- Keeps a spool of welding wire on its spindle, on the turning shoulder of a robot. Operators take it off at every spool change.
- The spindle is level, 50 mm across, with an M10 thread in its end.
- The spool's hub ends 0.5 mm short of the spindle's end. Its end face runs from 50.5 to 92 mm diameter.
- The hollow round the hub is free to 136 mm diameter.
- A full spool weighs 15.7 kg, its middle 0.42 m from the turning axis. At 203°/s that throws it outward with about 80 N.
- The spool must turn freely.
- Dust and spatter; gloved hands. 60 a year.

An 80 N push is small, so handling sets the form: a plain thick washer under one M10 screw.

The disc is 90 mm across. It covers nearly the whole end face of the hub, so the plastic sees a light, even pressure. It seats on the spindle's end, not on the spool, which keeps the 0.5 mm of end play however hard the screw is tightened.

Turned from 6061-T6 bar and anodised, it is 10 mm thick and weighs about 0.16 kg. That thickness is easy to grip in gloves. The outer edge is bevelled by 5 mm so it does not catch a glove or the wire. The 11 mm bore clears the screw.

The model, in CadQuery:

```python
"""Spool keeper."""

import cadquery as cq

CLEAR = {3: 3.4, 4: 4.5, 5: 5.5, 6: 6.6, 8: 9, 10: 11, 12: 13.5, 16: 17.5, 20: 22}

keeper_profile = [(CLEAR[10] / 2, 0), (45, 0), (45, 5), (40, 10), (CLEAR[10] / 2, 10)]

result = cq.Workplane("XZ").polyline(keeper_profile).close().revolve(360, (0, 0), (0, 1))
```
